15,000 a year are needed of a finger-tightened hollow screw that clamps a waste tube in a solvent bottle's cap. The tube passes through it and is 3.2 or 2.3 mm outside.

Heights are from the port's flat floor:
- PTFE port: top face at 8.4 mm, tapped 1/4-28 UNF down to 1.4 mm, then a 5.5 mm bore.
- A loose ferrule stands on the floor. Its base is 5.1 mm across and 1.9 mm high for the large tube, 1.4 mm for the small. Its nose tapers from 4.4 to 4.2 mm and ends at 2.82 mm.
- The screw must stop on the base, having closed the nose's tip by 0.4 to 0.5 mm on the diameter for the large tube and 0.8 to 0.9 mm for the small.
- Its grip must never land on the port's top face.
- Neighbouring tube ports are 15.6 mm away; leave 7 mm for fingers. Two of the three tube ports also have the filter's port 13.1 mm away; the filter's neck is 14 mm across.
- Torque 0.2 N m; solvent splashes; washing at 95 °C.

One screw has to close two ferrules by different amounts, and the cone in its tip settles that. From a 4.4 mm mouth it narrows at 40 degrees, so the longer nose goes deeper and is closed more: to 3.36 mm, against 3.73 mm for the shorter. The land round the mouth then stops on the ferrule's base.

Polypropylene bears splashes and washing, and 15,000 a year suits injection moulding. The cone is formed in one piece of steel, free of parting lines; two slides form the thread and neck. Two pins core the bore, which is 3.25 mm at its waist and drafted both ways.

Full thread starts 1.4 mm above the tip, clear of the tap's lead, and engages over at least 5.1 mm. The head's underside is 8.5 mm above the tip, so it stays 1.5 mm or more off the port. The head is 8 mm across, which leaves 7.6 mm for fingers between tube ports, and has 36 straight flutes. Beside a fitted filter's neck only 2.1 mm is left, short of the 7 mm, and no smaller head would mend that: the neck is 6.1 mm from the screw's axis. So the filter must go in after the tubes are clamped and come out before they are loosened.

The model, in CadQuery:

```python
"""Fitting, tip down: z = 0 is its tip, which stops 1.9 or 1.4 mm above the port's floor."""

from math import cos, radians, tan
import cadquery as cq

DRAFT = 0.5  # of bores and knurls
UNF_D = 6.35
FITTING_L = 14.5
TUBE_BORE, WAIST_Z = 3.25, 7.5  # the bore is drafted both ways from its waist
HEAD_D, HEAD_H, HEAD_EDGE = 8, 6, 0.5
FLUTES, FLUTE_DEPTH = 36, 0.1
NECK_D, NECK_R = 5.5, 0.6
PILOT_D, CONE_D, THROAT_D, CONE_ANGLE = 5.3, 4.4, 3.36, 40  # the hollow cone in the tip closes the ferrule
THREAD_FROM, THREAD_TO = 1.4, 6.7


def slope(angle):
    return tan(radians(angle))


PILOT_Z = THREAD_FROM - (UNF_D - PILOT_D) / 2

head_z = FITTING_L - HEAD_H
head_top = HEAD_D / 2 - HEAD_H * slope(DRAFT)
throat_z = (CONE_D - THROAT_D) / 2 / slope(CONE_ANGLE / 2)
neck_z = THREAD_TO + (UNF_D - NECK_D) / 2

# Hollow cone, pilot, thread, neck and head round the tube's bore
fitting = (
    cq.Workplane("XZ")
    .polyline([
        (TUBE_BORE / 2, WAIST_Z), (THROAT_D / 2, throat_z), (CONE_D / 2, 0), (PILOT_D / 2, 0), (PILOT_D / 2, PILOT_Z),
        (UNF_D / 2, THREAD_FROM), (UNF_D / 2, THREAD_TO), (NECK_D / 2, neck_z), (NECK_D / 2, head_z),
        (HEAD_D / 2 - HEAD_EDGE, head_z), (HEAD_D / 2, head_z + HEAD_EDGE),
        (head_top, FITTING_L - HEAD_EDGE), (head_top - HEAD_EDGE, FITTING_L),
        (TUBE_BORE / 2 + (FITTING_L - WAIST_Z) * slope(DRAFT), FITTING_L),
    ])
    .close()
    .revolve(360, (0, 0, 0), (0, 1, 0))
    .edges("%CIRCLE")
    .filter(lambda e: abs(e.radius() - NECK_D / 2) < 1e-4)
    .fillet(NECK_R)
)

# Straight knurl of 120 degree flutes
flute_r = 3 * FLUTE_DEPTH
flute = (
    cq.Workplane("XY", origin=(0, 0, head_z))
    .polygon(6, 2 * (flute_r - HEAD_H * slope(DRAFT) / cos(radians(30))))
    .workplane(offset=HEAD_H)
    .polygon(6, 2 * flute_r)
    .loft(ruled=True)
    .val()
)
flutes = (
    cq.Workplane("XY")
    .polarArray(head_top + 2 * FLUTE_DEPTH, 0, 360, FLUTES)
    .eachpoint(lambda loc: flute.moved(loc))
)

result = fitting.cut(flutes)
```
